The foot carries a vineyard robot arm on two steel rails and lets its wires in. We need 1,000 a year. Datum: the rails' top face, on the arm's upright axis; x runs across the rails, y along them to the back.

- Below: four M8 bolts from underneath on a 132 mm circle, at 45° to the rails, with 16 mm washers and 13 mm nuts on top; two 6 mm dowels at ±(60, 33).
- Above: the first joint's spigot, 105.9 mm in diameter and 10 long, meets the foot 79 mm up. It has sixteen radial M3 threads, 5 mm below that seam, and a 4 mm radial dowel that points to +x.
- Back: a panel socket with an M20 x 1.5 thread, 50 mm up, on a flat 26 mm across.
- A removable closing plate underneath, clear of the rails; a passage of 100 mm for hands and wires.
- Tilting moment 253 N m when a brake slips. Rain and knocks.

Across the diagonal, one bolt takes at most 253 / 0.132 = 1.9 kN, so stiffness and room for tools set the shape. A356, gravity die cast and then machined, gives the flared body without much waste at 1,000 a year.

The rim is 150 mm across for the bolts, and an arc narrows it to a 116 mm neck with a 102 mm bore, a 7 mm wall. Four corner pockets give each nut a seat 10 mm up. Their 13 mm corner radius leaves 9 mm round the bolt's centre, enough for the washer's 8, and 6 mm of wall to the bore.

The top is bored to 106 mm, 13 deep, with sixteen countersunk holes and a slot for the dowel. A seat 1 mm deep and 10 wide takes a band over the screw heads. Underneath, a 4 mm recess keeps the closing plate off the rails, and a step 1.35 mm deep inside it takes a gasket. The recess takes a 120 mm plate, with 0.3 mm of play all round. A 124 mm plate would leave no gap to the M8 bolts: their threads begin 66 - 4 = 62 mm from the axis, and they can shift 0.5 mm inward in their holes. A 122 mm plate would clear them, but its recess would leave a skin of only 66 - 4.5 - 61.3 = 0.2 mm to their 9 mm holes; at 120 mm the wall is 1.2 mm. The plate is still drawn at 124 mm and does not enter this recess: its designer is asked to cut it to 120 mm before it is made, which leaves 1.3 mm outside its 3.4 mm screw holes.

The model, in build123d:

```python
"""Foot."""

import functools
import math
from types import SimpleNamespace
from build123d import *

SLIP = 0.04
PRESS = 0.02
LEAD_IN = 0.4
SEAM_DRAW = 0.05  # a seam's countersinks lie this far behind its threads, so that the screws draw its faces together
SEAM_PIN = 4
PITCHES = {2.5: 0.45, 3: 0.5, 4: 0.7, 5: 0.8, 6: 1, 8: 1.25}
CLEARANCE = {2.5: 2.9, 3: 3.4, 4: 4.5, 6: 6.6, 8: 9}
SUNK_HEAD = 2.24  # ISO 10642, in diameters; screws in metal are set with medium thread locker
FOOT_D, FOOT_H, FOOT_RIM, FOOT_FLARE, FOOT_BORE, FOOT_BAND = 150, 79, 9, 48, 102, 10
FOOT_CIRCLE, FOOT_SEAT, POCKET_WALL, POCKET_R = 132, 10, 36.5, 13  # four M8, each in a corner pocket with room for its washer and a socket
FOOT_PIN = 6
FOOT_PIN_DEPTH = 6.5
FOOT_PIN_AT = (60, 33)
COVER_D = 120  # its recess leaves 1.2 mm of wall to the M8 bolts' holes
COVER_RECESS = 4
COVER_CIRCLE = 114
COVER_SEAL = 109
INLET_Z, INLET_FACE, INLET_SPOT, INLET_THREAD = 50, 56, 26, 20  # M23 socket at the back, M20 x 1.5
LARGE = SimpleNamespace(
    name="Large", dia=118, wall=4.5, link_wall=4.5, neck_d=116, neck_z=64, neck=80, blend=4, seam=107, slant=20, top=150,
    cap_r=53, cap_n=2.7, recess_r=37, recess_n=2.9,
    socket=106, spigot=10, socket_depth=13, band=9, seam_screw=3, seam_length=10, seam_count=16, seam_at=5,
    end_bore=111, collar=109, web_recess=86, shelf=46, shelf_t=10,
    # strain-wave reducer, size 25
    gear_d=110, gear_circle=102, gear_holes=12, gear_screw=4, ring_z=15, hat_z=34, gear_end=37, hat_pilot=88,
    spline_d=85, spline_end=12, spline_circle=77, spline_holes=16, cup_d=63, race_d=86, hub_end=18,
    module_length=30, mount_length=40, output_length=12,
    # frameless motor and its shaft
    case_d=86, stator_d=76, stator_bore=46, stack=(50, 76), winding=5, wall_z=83, lead_hole=9,
    bearing=(30, 42, 7), bearing_z=39, seal=(40, 5), hub_d=48, shaft_end=28, flats=26.5, shaft_bore=24, rotor_seat=33,
    # the front bearing's two snap rings: their thickness, and the outside and inside of the one in the plate and the one on the shaft
    snap_t=1.5, plate_ring=(43.2, 38.6), shaft_ring=(33.6, 29),
    # brake, encoders and board; the circlip is DIN 471: its groove, thickness and outside
    clutch_d=36, circlip=(26.6, 1.5, 33), ring_seat=26, brake_r=28.5, tube=(22, 17), steady=(20, 27, 4), ring_d=44.5, track_r=18.5, read_gap=1.5,
    pillar_r=33, top_pillar=15, tab=13, board_d=98, board_flat=42,
    bus_plug=(31, 13), motor_plug=37, brake_plug=(42, 148), amps=10.5, bus_amps=4.5)
SMALL = SimpleNamespace(
    name="Small", dia=84, wall=4, link_wall=3.5, neck_d=82, neck_z=52, neck=58, blend=8, seam=90, slant=26, top=130,
    cap_r=38.5, cap_n=2, recess_r=29.2, recess_n=2,
    socket=73, spigot=8, socket_depth=11, band=7.5, seam_screw=2.5, seam_length=8, seam_count=8, seam_at=4,
    end_bore=78, collar=76, web_recess=52, shelf=33, shelf_t=10,
    # strain-wave reducer, size 14
    gear_d=70, gear_circle=64, gear_holes=8, gear_screw=3, ring_z=12.5, hat_z=22, gear_end=25, hat_pilot=56,
    spline_d=50, spline_end=10, spline_circle=44, spline_holes=8, cup_d=36, race_d=50, hub_end=14,
    module_length=20, mount_length=30, output_length=12,
    # frameless motor and its shaft
    case_d=57, stator_d=50, stator_bore=30, stack=(36, 52), winding=4, wall_z=58, lead_hole=7,
    bearing=(17, 26, 5), bearing_z=26, seal=(25, 4), hub_d=31, shaft_end=16, flats=15, shaft_bore=13, rotor_seat=19.5,
    snap_t=1.2, plate_ring=(26.8, 23.3), shaft_ring=(19.6, 16.2),
    # brake, encoders and board
    clutch_d=21, circlip=(15.2, 1, 19.6), ring_seat=15, brake_r=21, tube=(12, 10), steady=(12, 18, 4), ring_d=29, track_r=11.25, read_gap=1.25,
    pillar_r=25.5, top_pillar=20, tab=15, board_d=66, board_flat=29,
    bus_plug=(22, 10.5), motor_plug=25.5, brake_plug=(27.5, 157), amps=3, bus_amps=2)
BAND_T = 1
PLATE_T = 3
REAR_WALL = 9
PLATE_LIP = 2.5
LOW_PILLAR = 15
MID_PILLAR = 10
BOARD_T = 1.6
MOTOR_RING_T = 2.5
CARRIER_T = 5
STEADY_OUT = 0.5
STAR_GAP = 0.5
STAR_T = 2
WASHER_T, LINING_T, CLUTCH_SPRING = 1, 0.5, 2.5  # in each joint's brake, a star wheel lies between two keyed washers with friction linings, and slips if the brake's pin drops at speed
SHIM_T = 0.5
GASKET_GAP = 1.35
for j in (LARGE, SMALL):
    j.plate_end = j.gear_end + PLATE_T
    j.seal_z = j.bearing_z - PLATE_LIP - j.seal[1]
    j.bearing_end = j.bearing_z + j.bearing[2]
    j.rear = j.wall_z + REAR_WALL
    j.board = j.rear + LOW_PILLAR
    j.star = j.rear + STAR_GAP
    j.clutch_start = j.star - LINING_T - WASHER_T
    j.clutch_end = j.star + STAR_T + LINING_T + WASHER_T + CLUTCH_SPRING
    j.groove = j.clutch_end + SHIM_T
    j.motor_ring = j.board - j.read_gap - MOTOR_RING_T
    j.carrier = j.board + BOARD_T + MID_PILLAR
    j.tube_end = j.carrier - STEADY_OUT + j.steady[2]
    j.bracket = j.carrier + CARRIER_T
    j.lip = j.bearing[1] - 3.5  # a housing's shoulder, which touches the outer ring only
    j.lead_z = j.stack[1] + j.winding / 2
    j.gear_angles = [360 * (k + 0.5) / j.gear_holes for k in range(j.gear_holes)]
    j.module_angles = j.gear_angles[1::4]  # these screws hold the drive module together
    j.mount_angles = [a for a in j.gear_angles if a not in j.module_angles]  # and these hold it in its housing
    j.spline_angles = [360 * (k + 0.5) / j.spline_holes for k in range(j.spline_holes)]
UP = (Align.CENTER, Align.CENTER, Align.MIN)
DOWN = (Align.CENTER, Align.CENTER, Align.MAX)
FLIP = Rot(180, 0, 0)


def polar(r, angle):
    return r * math.cos(math.radians(angle)), r * math.sin(math.radians(angle))


def ring_of(d, angles, z=0):
    return [(*polar(d / 2, a), z) for a in angles]


def turned(start, outside, inside=(), edge=LEAD_IN):
    """Half section (r, z) of a turned piece from its steps (diameter, up to z), with every outer corner chamfered."""
    def stairs(steps):
        levels = [start, *(z for _, z in steps)]
        return [(d / 2, z) for (d, _), low, high in zip(steps, levels, levels[1:]) for z in (low, high)]

    corners = stairs(outside) + stairs(inside or [(0, outside[-1][1])])[::-1]
    points = []
    for before, p, after in zip(corners[-1:] + corners, corners, corners[1:] + corners[:1]):
        a, b = math.dist(before, p), math.dist(p, after)
        convex = (p[0] - before[0]) * (after[1] - p[1]) - (p[1] - before[1]) * (after[0] - p[0]) > 0
        if edge and convex and p[0] > 0 and min(a, b) > 2.2 * edge:
            points += [tuple(u + (v - u) * edge / far for u, v in zip(p, q)) for q, far in ((before, a), (after, b))]
        else:
            points.append(p)
    return points


def outline(points, plane=Plane.XZ):
    """A face through the points. A point in a list of its own is the middle of an arc."""
    with BuildSketch(plane) as sketch:
        with BuildLine():
            for before, p, after in zip(points[-1:] + points, points, points[1:] + points[:1]):
                if isinstance(p, list):
                    ThreePointArc(before, p[0], after)
                elif not isinstance(after, list):
                    Line(p, after)
        make_face()
    return sketch.sketch


def make_round(profile):
    with BuildPart() as piece:
        revolve(outline(profile), Axis.Z)
    return piece.part


def drill_depth(d, depth):
    """Full-diameter depth of the core hole under a blind thread."""
    return depth + 2 * PITCHES[d]


@functools.cache
def tapped_hole(d, depth):
    """A blind thread below z = 0, with its core hole and the drill's point."""
    core, deep = (d - PITCHES[d]) / 2, drill_depth(d, depth)
    return make_round([(0, 0), (0, -deep - core * math.tan(math.radians(20))), (core, -deep), (core, -depth), (d / 2, -depth), (d / 2, 0)])


def seam_places(j, d, draw=0):
    """The radial screws of a seam at z = 0, with the socket below it: on diameter d, each z pointing outward."""
    return [Rot(0, 0, 360 * (k + 0.5) / j.seam_count) * neck_end(-j.seam_at - draw, d / 2) for k in range(j.seam_count)]


def seam_slot_depth(j):
    return j.seam_at + SEAM_PIN / 2 + 0.5


def seam_slot(j):
    with BuildPart() as slot:
        with Locations((j.socket / 2, 0)):
            Box(j.neck_d - j.socket, SEAM_PIN + SLIP, seam_slot_depth(j), align=DOWN)
    return slot.part


def seat_d(j):
    return j.neck_d - 2 * BAND_T


def socket_cut(j, band):
    """What is machined from a socket that ends at z = 0: bore, lead-in, band seat, countersunk holes and the dowel's slot."""
    r, deep = j.socket / 2, j.socket_depth
    head, shank = SUNK_HEAD * j.seam_screw / 2, CLEARANCE[j.seam_screw] / 2
    sunk = make_round([(0, 0.1), (0, -6), (shank, -6), (shank, shank - head), (head + 0.1, 0.1)])
    with BuildPart() as cut:
        revolve(outline([(0, 0), (0, -deep), (r, -deep), (r, -LEAD_IN), (r + LEAD_IN, 0)]), Axis.Z)
        revolve(outline(turned(-band, [(j.neck_d + 3, 0)], [(seat_d(j), 0)], 0)), Axis.Z)
        with Locations(*seam_places(j, seat_d(j), SEAM_DRAW)):
            add(sunk)
        add(seam_slot(j))
    return cut.part


def neck_end(height, length):
    return Pos(length, 0, height) * Rot(0, 90, 0)


FOOT_PINS = [(side * FOOT_PIN_AT[0], side * FOOT_PIN_AT[1]) for side in (-1, 1)]
FOOT_ANGLES, COVER_ANGLES = (45, 135, 225, 315), (0, 90, 180, 270)
INLET = Pos(0, INLET_FACE, INLET_Z) * Rot(-90, 0, 0)


def foot_flare():
    """The foot's outside from its rim up to the straight part: an arc that ends tangent."""
    r, out, high = LARGE.neck_d / 2, (FOOT_D - LARGE.neck_d) / 2, FOOT_FLARE - FOOT_RIM
    radius = (out ** 2 + high ** 2) / (2 * out)
    return [(FOOT_D / 2, FOOT_RIM), [(r + radius - math.sqrt(radius ** 2 - high ** 2 / 4), FOOT_FLARE - high / 2)], (r, FOOT_FLARE)]


def foot_profile():
    j, seat = LARGE, FOOT_H - LARGE.socket_depth
    return [(COVER_D / 2 + 0.3, 0), (FOOT_D / 2 - LEAD_IN, 0), (FOOT_D / 2, LEAD_IN), *foot_flare(),
            (j.neck_d / 2, FOOT_H - FOOT_BAND), (seat_d(j) / 2, FOOT_H - FOOT_BAND), (seat_d(j) / 2, FOOT_H),
            (j.socket / 2 + LEAD_IN, FOOT_H), (j.socket / 2, FOOT_H - LEAD_IN), (j.socket / 2, seat), (FOOT_BORE / 2, seat),
            (FOOT_BORE / 2, COVER_RECESS + GASKET_GAP), (COVER_SEAL / 2, COVER_RECESS + GASKET_GAP), (COVER_SEAL / 2, COVER_RECESS),
            (COVER_D / 2 + 0.3, COVER_RECESS)]


with BuildPart() as foot:
    revolve(outline(foot_profile()), Axis.Z)
    with BuildSketch(Plane.XY.offset(FOOT_SEAT)):  # a pocket round each nut
        with GridLocations(2 * POCKET_WALL + 50, 2 * POCKET_WALL + 50, 2, 2):
            RectangleRounded(50, 50, POCKET_R)
    extrude(amount=FOOT_H - FOOT_BAND - FOOT_SEAT, mode=Mode.SUBTRACT)
    with Locations(*[Pos(p) * FLIP for p in FOOT_PINS]):
        Hole((FOOT_PIN - PRESS) / 2, FOOT_PIN_DEPTH + 0.5)
    with Locations(*ring_of(FOOT_CIRCLE, FOOT_ANGLES, FOOT_SEAT)):
        Hole(CLEARANCE[8] / 2)
    with Locations((0, 0, FOOT_H)):
        add(socket_cut(LARGE, FOOT_BAND), mode=Mode.SUBTRACT)
    with Locations(*[Pos(p) * Rot(180, 0, 0) for p in ring_of(COVER_CIRCLE, COVER_ANGLES, COVER_RECESS)]):
        add(tapped_hole(3, 7.5), mode=Mode.SUBTRACT)
    with Locations(INLET):
        Cylinder(INLET_SPOT / 2, 10, align=UP, mode=Mode.SUBTRACT)
        Cylinder(INLET_THREAD / 2, 12, align=DOWN, mode=Mode.SUBTRACT)

result = foot.part
```
